We need the hollow base of a bench-top robot arm, 300 a year, for dry rooms. Datum: shoulder axis x = y = 0, table z = 0, x forward.

- Shoulder drive, lowered in from above: seat at z = 123, spigot 94 x 3, eight M5 on a 104 circle from 22.5°, a 5 mm dowel at 45°. Its motor hangs to z = 21, within 40 of the axis.
- Table: four M8 on a 150 square centred at x = -35; 6 mm dowels at (-85, 82) and (15, 82).
- Conduit fitting M32 x 1.5 on top at (-100, 0); the cable clamp under it takes countersunk M3 at (-79, ±19).
- End plates, the rear one at x = -129: M4 at y = 0, z = 7, and y = ±55.5, z = 7, 61.5, 116. Rear equipment needs y ±48, z 15 to 112 open, and from z = 8.4 up wherever y is more than 6 off centre.

Stay within 115 of the axis ahead of it, and y ±95 behind. Loads: 82 N m tilting; 420 N m twist when the arm hits its stop.

Everything mounts on the top, the foot or the two ends, so one constant section along x does the job. I extrude it in 6063-T6, saw it to 188 mm and mill the rest; 300 bases use about 56 m of profile.

The section is 124 wide and 123 high, with 6 mm walls and a 7 mm floor. The roof is 10 mm, which gives the M5 threads two diameters. In a stop hit the eight screws share 420 N m / 0.052 m = 8.1 kN, about 1 kN each.

The foot is 180 wide and 10 thick and runs into the walls on a 15 mm radius. Spot faces of 17 mm cut that radius away for the M8 heads. The front corners lie 108 mm from the axis, inside the 115 allowed.

Three round bosses run the full length for the end screws at mid-height and bottom centre; the other four screws use the section's thick corners. The 94 mm bore lets the motor pass. The outside is anodised, with seats and threads masked.

The part in CadQuery (millimetres):

```python
"""Base housing."""

import math
import cadquery as cq

PITCH = {3: 0.5, 4: 0.7, 5: 0.8, 8: 1.25}
TAP_DRILL = {3: 2.5, 4: 3.3, 5: 4.2, 8: 6.8}
CLEARANCE = {3: 3.4, 4: 4.5, 5: 5.5, 8: 9}
SINK_D = {3: 6.8, 4: 9}  # for ISO 10642
LEAD_IN = 0.5
REAM_STOCK, REAM_ROOM = 0.2, 0.6  # a reamed hole is drilled this much smaller and deeper
BASE_BACK, BASE_FRONT, BASE_W, BASE_H, BASE_R = -129, 59, 124, 123, 4
BASE_WALL, BASE_ROOF, BASE_FLOOR, BASE_INNER_R, BASE_BOSS_R = 6, 10, 7, 9, 6
FOOT_W, FOOT_T, FOOT_BLEND, FOOT_PITCH, FOOT_SPOT = 180, 10, 15, 150, 17
BASE_MIDDLE = (BASE_BACK + BASE_FRONT) / 2
FOOT_HOLES = [(BASE_MIDDLE + i * FOOT_PITCH / 2, j * FOOT_PITCH / 2) for i in (-1, 1) for j in (-1, 1)]
FOOT_DOWEL_D, FOOT_DOWELS = 6, [(BASE_MIDDLE + i * 50, 82) for i in (-1, 1)]
END_SCREW_Y = 55.5
END_SCREW_EDGE = 7
END_THREAD = 9
END_SCREWS = [(0, END_SCREW_EDGE)] + [(j * END_SCREW_Y, z) for j in (-1, 1) for z in (END_SCREW_EDGE, BASE_H / 2, BASE_H - END_SCREW_EDGE)]
CONDUIT_X = -100
FITTING_THREAD = 32
ANCHOR_SCREWS, BASE_ANCHOR_X = [(18, j * 19) for j in (-1, 1)], CONDUIT_X + 3
FLANGE_PCD = 104
FLANGE_SCREWS = 8
FLANGE_SPIGOT_D = 94
SHOULDER_ZERO_ANGLE, FLANGE_DOWEL_D = 45, 5  # a dowel pressed in here from above fixes the shoulder drive's angle
DOWEL_L = 12
DOWEL_PRESS = 0.02


def circle_of(pcd, count, centre=(0, 0)):
    """Holes on a bolt circle, half a step off the x axis."""
    return at_angles(pcd, [(k + 0.5) * 360 / count for k in range(count)], centre)


def at_angles(pcd, angles, centre=(0, 0)):
    return [(centre[0] + pcd / 2 * math.cos(math.radians(a)), centre[1] + pcd / 2 * math.sin(math.radians(a))) for a in angles]


def shifted(points, x, y=0):
    return [(u + x, v + y) for u, v in points]


def drilled(plane, points, d, depth, drill_d, drill_depth):
    """Cutters for blind holes that end in the drill's point, widened to d down to depth."""
    profile = [
        (0, 0),
        (d / 2, 0),
        (d / 2, -depth),
        (drill_d / 2, -depth),
        (drill_d / 2, -drill_depth),
        (0, -drill_depth - 0.3 * drill_d),
    ]
    cutter = cq.Workplane("XZ").polyline(profile).close().revolve(360, (0, 0, 0), (0, 1, 0)).val()
    return cq.Workplane(plane).pushPoints(points).eachpoint(lambda loc: cutter.moved(loc), True)


def tapped(plane, points, size, depth):
    """A blind thread, drilled two pitches deeper."""
    return drilled(plane, points, size, depth, TAP_DRILL[size], depth + 2 * PITCH[size])


def reamed(plane, points, d, depth):
    return drilled(plane, points, d, depth, round(d - REAM_STOCK, 1), depth + REAM_ROOM)


def edges_at(points, reach=0.01):
    """Picks lengthwise edges by their place (y, z) in the section."""
    return lambda e: any(math.dist((e.Center().y, e.Center().z), p) < reach for p in points)


def base_extrusion():
    """The extrusion: constant section along x."""
    length = BASE_FRONT - BASE_BACK
    along = (False, True, False)
    bosses = [END_SCREWS[0], (-END_SCREW_Y, BASE_H / 2), (END_SCREW_Y, BASE_H / 2)]
    cavity = (
        cq.Workplane("XY", origin=(BASE_BACK, 0, BASE_FLOOR))
        .box(length, BASE_W - 2 * BASE_WALL, BASE_H - BASE_FLOOR - BASE_ROOF, centered=along)
        .edges("|X")
        .fillet(BASE_INNER_R)
    )
    return (
        cq.Workplane("XY", origin=(BASE_BACK, 0, 0))
        .box(length, BASE_W, BASE_H, centered=along)
        .union(cq.Workplane("XY", origin=(BASE_BACK, 0, 0)).box(length, FOOT_W, FOOT_T, centered=along))
        .edges("|X").filter(edges_at([(j * BASE_W / 2, BASE_H) for j in (-1, 1)])).fillet(BASE_R)
        .edges("|X").filter(edges_at([(j * BASE_W / 2, FOOT_T) for j in (-1, 1)])).fillet(FOOT_BLEND)
        .edges("|X").filter(edges_at([(j * FOOT_W / 2, FOOT_T) for j in (-1, 1)])).fillet(1)
        .cut(cavity)
        .union(cq.Workplane("YZ", origin=(BASE_BACK, 0, 0)).pushPoints(bosses).circle(BASE_BOSS_R).extrude(length))
        .edges("|X").filter(edges_at(bosses, BASE_BOSS_R + 0.01)).fillet(2)
    )


FRONT_FACE = cq.Plane(origin=(BASE_FRONT, 0, 0), xDir=(0, 1, 0), normal=(1, 0, 0))
REAR_FACE = cq.Plane(origin=(BASE_BACK, 0, 0), xDir=(0, -1, 0), normal=(-1, 0, 0))
TOP_FACE = cq.Plane(origin=(0, 0, BASE_H), xDir=(1, 0, 0), normal=(0, 0, 1))
SHOULDER_ZERO = at_angles(FLANGE_PCD, [SHOULDER_ZERO_ANGLE])
FLANGE_HOLES = circle_of(FLANGE_PCD, FLANGE_SCREWS)

base = (
    base_extrusion()
    .copyWorkplane(cq.Workplane(TOP_FACE))
    .pushPoints([(0, 0)])
    .cskHole(FLANGE_SPIGOT_D, FLANGE_SPIGOT_D + 2 * LEAD_IN, 90, BASE_ROOF)
    .pushPoints(FLANGE_HOLES)
    .hole(5, BASE_ROOF + 2)
    .cut(reamed(TOP_FACE, SHOULDER_ZERO, FLANGE_DOWEL_D - DOWEL_PRESS, DOWEL_L / 2))
    .pushPoints([(CONDUIT_X, 0)])
    .hole(FITTING_THREAD, BASE_ROOF)
    .pushPoints(shifted(ANCHOR_SCREWS, BASE_ANCHOR_X))
    .cskHole(CLEARANCE[3], SINK_D[3], 90, BASE_ROOF)
)

# Table: four M8 on a 150 mm square, and two dowels
base = (
    base.copyWorkplane(cq.Workplane("XY", origin=(0, 0, FOOT_T + FOOT_BLEND)))
    .pushPoints(FOOT_HOLES)
    .cboreHole(CLEARANCE[8], FOOT_SPOT, FOOT_BLEND, FOOT_T + FOOT_BLEND)
    .copyWorkplane(cq.Workplane("XY", origin=(0, 0, FOOT_T)))
    .pushPoints(FOOT_DOWELS)
    .hole(FOOT_DOWEL_D, FOOT_T)
)

for face in (FRONT_FACE, REAR_FACE):
    base = base.cut(tapped(face, END_SCREWS, 4, END_THREAD))

result = base
```
